Inside a ball backpack, 120 tennis balls (70 N) must run down to a turning feed disc by themselves. Design the piece that leads them there. Zero is the top of the pack's base flange, on the disc's axis.

- The disc is 108.5 mm in radius. Its top lies 9 mm up, and may rise to 14 mm. It must not fall out when the pack is tipped.
- Inside, the pack's walls stand about 147 mm to each side and 136 mm behind; the outer face of the 4 mm front wall leans from 118 mm at the flange to about 150 mm at 25 mm up.
- The walls' feet are 4 mm foam hems lying on the flange. This piece must clamp them to 3 mm.
- Twelve 2.9 mm tapping screws come up through the flange: at x ±135.5, y −60 and 35; x ±62 and ±108, y −110.5; x ±38 and ±108, y 125.5. Round each screw, a 9.5 mm boss of the flange stands 3 mm up through a hole in the hem, and this piece seats on it.
- A metal tongue is screwed on at x ±14, y 120, with its underside 27 mm up.
- 2,000 a year.

Polypropylene is slippery against felt and tough when the pack is dropped, so I mould the funnel in it with walls of 2 to 2.5 mm. Its surface falls 20 degrees from the pack's walls to the disc.

The mouth is about 107 mm in radius, less than the disc's 108.5 mm, so its lip keeps the disc in. The lip's underside lies 14.5 mm up, which clears the disc by 0.5 mm at its highest.

Two walls reach down from the slope, one round the mouth and one near the outside. They end 3 mm above the flange, and so squeeze the foam hems by a quarter when the twelve screws are tightened. In front, where the outer wall comes close, the inner one is left open.

The screw bosses are cored from above, which avoids thick spots that would sink. A raised pad, 44 × 18 mm, holds the tongue level above the slope.

CAD program (CadQuery, mm):

```python
"""Bag funnel. The brief's zero, the top of the base flange, lies at z = BAG_Z = 665; y points to the pack's back."""

import math
import cadquery as cq

DRAFT = 1.5
SHUT_OFF = 3.5  # the lean of an opening's edge where the mould's halves shut on each other
BOWL_R = 113
BAG_Z = 665
FEED_WALL = 2.5
FUNNEL, FUNNEL_MOUTH, FUNNEL_Z, FUNNEL_SLOPE = (282, (-136, 131), 28), 107, 682, 20  # width, front and back, corner radius
HEM_Z = BAG_Z + 3
HEM_WALL_Y = -116
SIDE_HEM_SCREWS, BAND_HEM_SCREWS = [(135.5, y) for y in (-60, 35)], {-1: [(x, -110.5) for x in (-108, -62, 62, 108)], 1: [(x, 125.5) for x in (-108, -38, 38, 108)]}
HEM_SCREWS = [*[(s * x, y) for s in (-1, 1) for x, y in SIDE_HEM_SCREWS], *BAND_HEM_SCREWS[-1], *BAND_HEM_SCREWS[1]]
TONGUE_Z = 692
TONGUE_FOOT = (44, 18)
TONGUE_SCREWS = [(x, 120) for x in (-14, 14)]


def tan(angle):
    return math.tan(math.radians(angle))


def rounded(w, h, r):
    return cq.Sketch().rect(w, h).vertices().fillet(r)


def ruled(y, z, foot, top, rise, shift=0):
    """The straight loft from a foot at (0, y, z) to a top that lies higher by the rise and further back by the shift."""
    return (
        cq.Workplane("XY", origin=(0, y, z))
        .placeSketch(foot, top.moved(cq.Location(cq.Vector(0, shift, rise))))
        .loft(ruled=True)
    )


def taper(y, z, depth, w, h, r, draft=DRAFT):
    """A rounded block: w x h at z, narrowing by the draft over its depth."""
    less = abs(depth) * tan(draft)
    return ruled(y, z, rounded(w, h, r), rounded(w - 2 * less, h - 2 * less, r - less), depth)


def pins(points, z, depth, d, draft):
    """Round bosses or core pins: d wide at z, narrowing by the draft over their depth."""
    pin = cq.Solid.makeCone(
        d / 2, d / 2 - abs(depth) * tan(draft), abs(depth),
        cq.Vector(0, 0, 0), cq.Vector(0, 0, 1 if depth > 0 else -1),
    )
    return cq.Workplane("XY", origin=(0, 0, z)).pushPoints(points).eachpoint(lambda loc: pin.moved(loc), True)


def under_slope(d):
    """All that lies more than d under the funnel's slope."""
    z = lambda r: FUNNEL_Z - d + (r - FUNNEL_MOUTH) * tan(FUNNEL_SLOPE)
    return (
        cq.Workplane("XZ")
        .polyline([(0, 600), (260, 600), (260, z(260)), (FUNNEL_MOUTH - 5, z(FUNNEL_MOUTH - 5)), (0, z(FUNNEL_MOUTH - 5))])
        .close()
        .revolve(360, (0, 0, 0), (0, 1, 0))
    )


# It slopes from the bag's walls to the disc, its lip keeps the disc in, and its two walls clamp the hems.
(wide, (front, back), corner), skirt, (pad_w, pad_l), pad_y = FUNNEL, BOWL_R - 1, TONGUE_FOOT, TONGUE_SCREWS[0][1]

outer = (
    taper((front + back) / 2, HEM_Z - 1, 60, wide, back - front, corner, 1)
    .intersect(under_slope(0))
    .union(taper(pad_y, TONGUE_Z, -16, pad_w, pad_l, 3, -1.5))
    .cut(pins([(0, 0)], BAG_Z - 2, 40, 2 * FUNNEL_MOUTH - 0.5, -1))
    .cut(pins(TONGUE_SCREWS, TONGUE_Z + 1, -13, 2.95, 0.6))
    .cut(pins(HEM_SCREWS, HEM_Z + 8, 40, 4, -0.7))  # the bosses are cored from above
)

ring_wall = (
    pins([(0, 0)], HEM_Z, 20, 2 * skirt + 4, -1)
    .cut(pins([(0, 0)], HEM_Z - 1, 22, 2 * skirt, 1))
    .cut(taper(-skirt, HEM_Z - 1, 22, 76, 30, 2))  # open where the outer wall comes near
)

middle, long = (HEM_WALL_Y + back) / 2, back - HEM_WALL_Y
ahead, aside = 60 * tan(0.6), 60 * tan(SHUT_OFF)  # its front is drafted; at the sides and behind, the halves shut on this form
outer_wall = ruled(
    middle + 1,
    HEM_Z,
    rounded(wide + 4, long + 2, corner + 2),
    rounded(wide + 4 + 2 * aside, long + 2 + ahead + aside, corner + 2 + ahead),
    60,
    (aside - ahead) / 2,
).cut(taper(middle - 0.2, HEM_Z - 1, 62, wide - 2 * FEED_WALL, long - 2 * FEED_WALL + 0.4, corner - FEED_WALL, 0.6))

inner = (
    under_slope(FEED_WALL)
    .union(taper(pad_y + 0.5, TONGUE_Z - FEED_WALL, -16, pad_w - 5, pad_l - 6, 1, -1.5))
    .cut(ring_wall)
    .cut(outer_wall)
    .cut(pins(HEM_SCREWS, HEM_Z, 50, 7.5, -0.7))
    .cut(pins(TONGUE_SCREWS, TONGUE_Z - 12, 11, 7, -1))
    .union(cq.Workplane("XY", origin=(0, 0, HEM_Z - 1)).pushPoints(HEM_SCREWS).circle(2.3 / 2).extrude(9))
)

# A moulded shell is its outer form less its inner form.
result = outer.cut(inner)
```
